- Insulate a live contact block from the brass housing of a probe holder, and hold it in place.
- Datum: the rear jack's axis, and the roof of the housing's cavity.
- Cavity: 4.4 mm wide and 4.0 mm high, open below and at the front, with a half-round rear end about the datum axis. The housing's front is at 11.2 mm. A brass lid closes the cavity below, after soldering.
- Contact block: 2.6 mm wide and 2.8 mm high, with half-round ends centred at 0 and 9.6 mm. Its top is 0.7 mm below the roof, and it is put in from below.
- Two jacks at 0 and 6.5 mm send 1.8 mm insulated cores down to the block. They are soldered with this part in place.
- A key reaches a needle screw at 9.6 mm from above.
- A needle of up to 0.508 mm leaves forward, 2.7 mm below the roof.
- Up to 200 V; 500 a year.

Soldering happens inside this part, so the plastic must stand brief heat as well as insulate. PEI does both and mills cleanly in walls under 1 mm.

The outside follows the cavity at 4.35 mm wide, with 0.05 mm left for adhesive. A pocket 2.65 mm wide, open below, takes the contact block and leaves side walls of 0.85 mm and a 0.7 mm roof. The pocket stays open so that the jack pins can be soldered from underneath. There only air parts the block from the lid, 4.0 - 0.7 - 2.8 = 0.5 mm of it, which is enough for 200 V as long as no solder stands out below the block.

Three 2 mm holes in the roof pass the jack cores and the key. The needle leaves through a 0.7 mm hole, wider than the needle, so that the contact block alone locates it.

The front runs to 11.9 mm, 0.7 mm beyond the housing, which lengthens the surface path between the live needle and the housing's edge.

The model, in CadQuery:

```python
"""Holder liner.

x runs forward from the back of the housing's box, and z = 0 is the box's mid-height:
the rear jack's axis is at x = 4.3, and the roof of the cavity at z = 1.5.
"""

import cadquery as cq

RUN_FIT = 0.05
BOX_H = 6
CAVITY_W, BOX_ROOF, LID_T = 4.4, 1.5, 0.5  # the lid closes the housing underneath
CAVITY_TOP, LID_Z = BOX_H / 2 - BOX_ROOF, LID_T - BOX_H / 2
LINER_W, LINER_END = CAVITY_W - RUN_FIT, 16.2
JACK_XS = (4.3, 10.8)
PROBE_Z = -1.2
CONTACT_W = 2.6
CONTACT_TOP = 0.8
PROBE_SCREW_X = 13.9
KEY_HOLE = 2
LINER_BORE = 0.7

JACKS = [(x, 0) for x in JACK_XS]

# An outline round the rear jack's axis, to a square end
liner = (
    cq.Workplane("XY", origin=(0, 0, LID_Z))
    .moveTo(JACK_XS[0], -LINER_W / 2)
    .lineTo(LINER_END, -LINER_W / 2)
    .lineTo(LINER_END, LINER_W / 2)
    .lineTo(JACK_XS[0], LINER_W / 2)
    .threePointArc((JACK_XS[0] - LINER_W / 2, 0), (JACK_XS[0], -LINER_W / 2))
    .close()
    .extrude(CAVITY_TOP - LID_Z)
)

# The contact's slot, from the rear jack's axis to round the needle's screw
slot_w = CONTACT_W + RUN_FIT
contact_slot = (
    cq.Workplane("XY", origin=(0, 0, LID_Z))
    .center((JACK_XS[0] + PROBE_SCREW_X) / 2, 0)
    .slot2D(PROBE_SCREW_X - JACK_XS[0] + slot_w, slot_w)
    .extrude(CONTACT_TOP - LID_Z)
)

result = (
    liner.cut(contact_slot)
    .faces(">Z")
    .workplane(origin=(0, 0, 0))
    .pushPoints([*JACKS, (PROBE_SCREW_X, 0)])
    .hole(KEY_HOLE, CAVITY_TOP - CONTACT_TOP)
    .faces(">X")
    .workplane(origin=(0, 0, 0))
    .pushPoints([(0, PROBE_Z)])
    .hole(LINER_BORE, LINER_END - PROBE_SCREW_X)
)
```
